The rear axle of our rover rocks about a lengthwise pivot below the chassis. This part hangs the pivot's bearing housing from the chassis' top sheet.

Measure from the pivot's axis and from the part's own rear face. The sheet's underside is 30.1 mm above the axis. It has four 4.5 mm holes in a row across the rover, 15 mm ahead of the rear face, at 15 and 38 mm to each side. Once the axle is in place they can be reached only from above. The housing has a 27 mm body, which passes through the part, and a 42 mm flange against its front face, with four M3 threads on a 35 mm circle at 45°.

Worst load: 150 N lengthwise on one wheel, 108.5 mm off the centreline and 7 mm below the pivot. 1,000 a year, indoors.

An angle bracket joins a vertical housing face to a horizontal sheet with one bend. It is laser-cut from 5052-H32.

The blow twists the upright plate with 150 × 0.1085 = 16.3 N·m. Across the 90 mm bend, 3.04 mm plate sees 3 × 16,300/(90 × 3.04²) = 59 MPa in shear, plus about 37 MPa in bending. In 1.9 mm sheet the shear alone would be 150 MPa, beyond the alloy's yield in shear of about 110 MPa.

The width of 90 mm takes in the outer screws at 38 mm. The top flange is 24 mm deep and carries four M4 clinch nuts, since the screws can only come from above; their bodies clear the bend by about 5 mm. The bore is 27.2 mm, an easy fit on the housing, with four 3.4 mm holes round it. Below, the plate tapers to the width of the housing's flange.

The model, in CadQuery:

```python
"""Hanger. The angle from which the pivot hangs; its origin is on the pivot, at its rear face"""

import cadquery as cq

SHEET = 1.9
PLATE = 3.04
M2 = 2
M25 = 2.5
M3 = 3
M4 = 4
CLEAR = {M2: 2.3, M25: 2.8, M3: 3.4, M4: 4.5}
CLINCH_HOLE = {M25: 4.2, M3: 4.2, M4: 5.4}
SIDES = (1, -1)
SHAFT_OFFSET = 7
CHASSIS_TOP = 39
HOUSING_D = 27
HOUSING_FLANGE_D = 42
HOUSING_CIRCLE = 17.5
HANGER_HALF = 45
HANGER_FLANGE = 24
HANGER_SCREWS_X = (15, 38)
HANGER_SCREW_Y = 15
PIVOT_HEADROOM = CHASSIS_TOP - SHEET - SHAFT_OFFSET

top, low = PIVOT_HEADROOM, HOUSING_FLANGE_D / 2

hanger = (
    cq.Workplane("YZ")
    .polyline([
        (0, -low),
        (0, top),
        (-HANGER_FLANGE, top),
        (-HANGER_FLANGE, top - PLATE),
        (-PLATE, top - PLATE),
        (-PLATE, -low),
    ])
    .close()
    .extrude(HANGER_HALF, both=True)
    .edges(">Y and >Z")
    .fillet(2 * PLATE)
    .edges(cq.selectors.NearestToPointSelector((0, -PLATE, top - PLATE)))
    .fillet(PLATE)
)

corners = (
    cq.Workplane("XZ")
    .polyline([(low, -low), (HANGER_HALF, -low), (HANGER_HALF, top - 17)])
    .close()
    .extrude(PLATE)
    .mirror("YZ", union=True)
)
housing_hole = cq.Workplane("XZ").circle((HOUSING_D + 0.2) / 2).extrude(PLATE, both=True)
housing_screws = (
    cq.Workplane("XZ")
    .polarArray(HOUSING_CIRCLE, 45, 360, 4)
    .circle(CLEAR[M3] / 2)
    .extrude(PLATE, both=True)
)
hanger_screws = (
    cq.Workplane("XY", origin=(0, 0, top))
    .pushPoints([(side * x, -HANGER_SCREW_Y) for x in HANGER_SCREWS_X for side in SIDES])
    .circle(CLINCH_HOLE[M4] / 2)
    .extrude(PLATE, both=True)
)

result = hanger.cut(corners).cut(housing_hole).cut(housing_screws).cut(hanger_screws)
```
